A heated plate, 280 deep and 530 wide, rides on a moving aluminium table. Design the support that carries it and keeps its heat out of the table; one goes under each side, 80 a year. The plate's underside reaches 130 °C and the table should stay near room temperature.

Datum is the support's own middle, 205 from the plate's centre line. M5 screws pass down from the plate into the table at 95 in front of and behind it. Inward, a heater mat ends 25 away; outward, the plate ends 60 away. Under the plate a sensor hangs down 10 mm and must not touch the table. Plate and work weigh about 15 kg together and are moved at up to 5 m/s².

Heat and a light load call for a stiff insulator, so I use glass-cloth phenolic laminate, good for 155 °C.

The strip is 210 x 30 x 15, but it stands on the table with only two feet of 20 x 30, one round each screw. Between them a channel 10 deep leaves a 5 mm web against the plate, which keeps the support in one piece. The 15 mm height clears the 10 mm sensor by 5. With a conductivity near 0.3 W/m K and 105 K across them, the two feet pass 0.3 x 0.0012 x 105/0.015 = 2.5 W, where a plain strip would pass 0.3 x 0.0063 x 105/0.015 = 13 W. The two screws must be ordered in stainless steel, and then add 3 W; plain steel ones would add up to 10 W. The 30 mm width leaves 10 mm to the heater mat, and the length reaches 10 mm past each screw.

A plain strip with steel screws would miss the main need: the two sides would pass 2 x 23 = 46 W, some 60 W more would cross the gap as radiation and through the air (windows take away nearly half of the table under the plate), and the table, which sheds about 2.5 W/K, would settle 106/(2.5 + 106/105) = 30 K above the room. With feet and stainless screws the two sides pass 2 x 5.5 = 11 W.

That alone is not enough: some 70 W would still cross the gap, and the table would settle 81/(2.5 + 81/105) = 25 K above the room. So I ask the table's designer for a bright aluminium sheet, 280 x 530 x 0.5, stuck to the table under the plate to turn back the radiation. It has the same windows as the table, as the sensor's lead dips into the middle one, and is cut clear of the feet and of the table's own screws and fittings; it runs through under the webs. Then 0.03 x 105 x (0.070/0.015 + 0.010/0.010) = 18 W crosses through the air and about 4 W as radiation. With the 11 W that makes 33 W, and the table settles 33/(2.5 + 33/105) = 12 K above the room, which I take as near it.

The load hardly matters: half of 15 kg on the feet's 1,200 mm² is about 0.06 MPa.

Two plain 5.5 mm holes at ±95 let the M5 screws through. The channel is milled along a 210 mm wide board of the right thickness; the strips are then sawn off across it and drilled in a jig, with no coating.

The model, in CadQuery:

```python
"""Table insulator. The origin is in the middle of its underside, between the feet; x runs from front to back."""

import cadquery as cq


def pair(half, middle=0):
    return (middle - half, middle + half)


CLEAR = {3: 3.4, 4: 4.5, 5: 5.5, 6: 6.6, 8: 9}
INSULATOR = (210, 30, 15)
FOOT, WEB = 20, 5  # the length of each foot, and the thickness left above the channel between them
HOT_SCREWS = pair(95)

d, w, t = INSULATOR
result = (
    cq.Workplane("XY")
    .box(d, w, t, centered=(True, True, False))
    .cut(cq.Workplane("XY").box(d - 2 * FOOT, w, t - WEB, centered=(True, True, False)))  # only the feet carry heat straight into the table
    .cut(cq.Workplane("XY").pushPoints([(x, 0) for x in HOT_SCREWS]).circle(CLEAR[5] / 2).extrude(t))
)
```
